This piece sets the preload of a ball screw's two end bearings and then takes up to 1,350 N of thrust. It sits in an M25 x 1 thread in an aluminium plate, between the bearing's outer face, taken as zero, and the plate's outside at 6 mm, beyond which it must not stand. The bearing is 24 mm outside; only its outer ring's rim, from 21 to 24 mm in diameter, may be touched. The shield inside the rim lies 0.2 mm under the bearing's face, while the inner ring and the screw's end, both flush at zero, turn freely. The fitter turns the piece about 0.08 mm past the end of play, and a brass-tipped M3 screw locks it from the side, 3 mm from the bearing. The yearly need is 1,000.

A fine thread makes the setting easy to judge: at 1 mm pitch, 0.08 mm is 30° of turn. The ring is turned from free-cutting steel and blackened, with nose and thread cut in one chucking so that it presses squarely. At 5.7 mm long it ends 0.3 mm inside the plate.

A nose 23.5 mm in diameter bears on the outer ring's rim. Inside it, a recess 20 mm wide and 0.8 deep keeps clear of the inner ring and the screw's end. Between 20 and 21 mm the nose overhangs the shield, 0.2 mm clear of it.

The fitter needs a firm grip in a flush part, so an 8 mm hexagon is broached through the middle for a standard key. About 3.2 mm of full thread remains between the chamfers, and the lock screw meets it. The thrust shears the thread at roughly 1,350 / (π × 25 × 3.2 / 2) = 11 MPa, little even for the aluminium side.

The part in FreeCAD (millimetres):

```python
"""Adjusting ring. Its nose bears on the idle bearing at z = 0."""

import math
import FreeCAD as App
import Part
from FreeCAD import Vector

CORNER = 1  # depth of the hexagon's lead-in, at its flats
MOUTH = 0.3  # the lead-in's cone runs on this far inside the flats
SHOULDER_BORE = 20  # width of the recess inside the nose
ADJUSTER_D = 25
ADJUSTER_L = 5.7
ADJUSTER_KEY = 8
NOSE_D, NOSE_L, NOSE_RECESS = 23.5, 1, 0.8  # the adjusting ring bears on the outer ring only


r, nose, recess = ADJUSTER_D / 2, NOSE_D / 2, SHOULDER_BORE / 2
outline = [(0, NOSE_RECESS), (recess, NOSE_RECESS), (recess, 0), (nose, 0), (nose, NOSE_L), (r, NOSE_L + r - nose),
           (r, ADJUSTER_L - r + nose), (nose, ADJUSTER_L), (0, ADJUSTER_L), (0, NOSE_RECESS)]
profile = Part.Face(Part.makePolygon([Vector(x, 0, z) for x, z in outline]))
adjuster = profile.revolve(Vector(0, 0, 0), Vector(0, 0, 1), 360)

key_r = ADJUSTER_KEY / 2 / math.cos(math.radians(30))
corners = [Vector(key_r * math.cos(math.radians(60 * k)), key_r * math.sin(math.radians(60 * k)), 0) for k in range(6)]
key = Part.Face(Part.makePolygon(corners + corners[:1])).extrude(Vector(0, 0, ADJUSTER_L))
adjuster = adjuster.cut(key)

depth = CORNER + MOUTH
inner = ADJUSTER_KEY / 2 - MOUTH
lead_in = Part.makeCone(inner, inner + depth, depth, Vector(0, 0, ADJUSTER_L - depth))
adjuster = adjuster.cut(lead_in)

result = adjuster.removeSplitter()
Part.show(result)
```
